Each eye of a toy robot should glow as eight even green bars, lit by a single LED on a board behind it. Taking the board's front face as datum, a black mask lies about 12.4 ahead at the eye's centre. Its rear face is part of a sphere of 77.2 radius, centred 62.5 behind the board and 18.55 to the side; the mask is 1.2 thick, and a visor touches its front. The mask has eight level slots, 1.15 high at a pitch of 2.05, within an oval 14.3 wide and 16.4 high. Behind it an oval cup, 16 × 17.8 at the board, narrows forward by 1.5° a side. The piece must stay in place without a fastener. Two go into each robot, 200,000 a year.

One LED close behind the slots would show as a bright spot. The piece has to spread its light, so I make it a cup of green, diffusing polycarbonate that uses the whole depth, with the front as far from the LED as the mask allows. Walls and front are 1.1 thick.

The cup's rim stands on the board and its front lies 0.05 behind the mask, so the two hold it without a screw. Its sides follow the black cup's 1.5° with 0.12 of play, and that slope also frees it from the mould.

Eight bars stand on the front and fill the slots, so the eye shows green plastic and not dark gaps. They are at least 0.06 smaller all round, and follow the sphere to end 0.05 short of the mask's front, where they can't press on the visor. Straight sides would drag in the mould over the bars' height of 1.2, so they taper by 1° a side toward their tips, which takes no more than 0.03 off each side there. The taper starts from a plane that leans with the mask, so each bar stays even from end to end.

The model, in FreeCAD:

```python
"""Eye lens. A green diffusing cup that stands on the eye board; its bars fill the slots of the mask.

Drawn in its place in the robot: -Y is ahead and +Z up. The board's front face lies at y = -22.5, and the eye's axis at x = 18.55, z = 103.2.
"""

import math
import FreeCAD as App
import Part
from FreeCAD import Vector

VISOR_R, VISOR_T = 80, 1.6  # the visor is part of a sphere
VISOR_CENTRE = Vector(0, 40, 103.2)
EYE_X, EYE, EYE_BARS, EYE_PITCH, EYE_SLOT = 18.55, (7.15, 8.2), 8, 2.05, 1.15
MASK_T = 1.2
LENS_T = 1.1
CUP = (8, 8.9)
CUP_DRAFT = 1.5
BAR_DRAFT = 1.0
EYE_BOARD_Y = -22.5


def ball(radius, centre=VISOR_CENTRE):
    """A sphere whose poles and seam lie clear of the face."""
    return Part.makeSphere(radius, centre)


def oval(centre, up, across):
    """An upright ellipse; up and across are its half axes, as vectors."""
    return Part.Wire(Part.Ellipse(centre + up, centre + across, centre).toShape())


def eye_tube(x, grow, y0, y1, draft=CUP_DRAFT):
    """An oval tube behind an eye, which widens toward the back."""
    ends = [(y, grow + (y - EYE_BOARD_Y) * math.tan(math.radians(draft))) for y in (y0, y1)]
    return Part.makeLoft([oval(Vector(x, y, VISOR_CENTRE.z), Vector(0, 0, CUP[1] + g), Vector(CUP[0] + g, 0, 0)) for y, g in ends], True, True)


MASK_R = VISOR_R - VISOR_T - 0.04


def eye_bars(x, play=0.0):
    """Bars that taper toward their tips, from a plane at their root that leans with the mask."""
    root = MASK_R - MASK_T - 0.5
    reach = math.sqrt(root ** 2 - x ** 2)
    across = Vector(reach / root, x / root, 0)

    def centre(ahead, up=0.0):
        return Vector(x, VISOR_CENTRE.y - reach - ahead, VISOR_CENTRE.z + up)

    def inset(ahead):
        return play + ahead * math.tan(math.radians(BAR_DRAFT))

    def gap_section(ahead, up):
        c = centre(ahead, up)
        h = Vector(0, 0, (EYE_PITCH - EYE_SLOT) / 2 + inset(ahead))
        w = across * 10
        return Part.makePolygon([c - h - w, c + h - w, c + h + w, c - h + w, c - h - w])

    bars = Part.makeLoft([oval(centre(a), Vector(0, 0, EYE[1] - inset(a)), across * ((EYE[0] - inset(a)) * root / reach)) for a in (3, -1)], True, True)
    for k in range(EYE_BARS + 1):  # the gaps between the bars
        up = (k - EYE_BARS / 2) * EYE_PITCH
        bars = bars.cut(Part.makeLoft([gap_section(a, up) for a in (4, -2)], True, True))
    return bars.cut(ball(root)).Solids


front = MASK_R - MASK_T - 0.05
lens = eye_tube(EYE_X, -0.12, -45, EYE_BOARD_Y).common(ball(front))
lens = lens.fuse([bar.common(ball(MASK_R - 0.05)) for bar in eye_bars(EYE_X, 0.06)])
lens = lens.cut(eye_tube(EYE_X, -0.12 - LENS_T, -46, EYE_BOARD_Y + 1).common(ball(front - LENS_T)))

result = lens
Part.show(result)
```
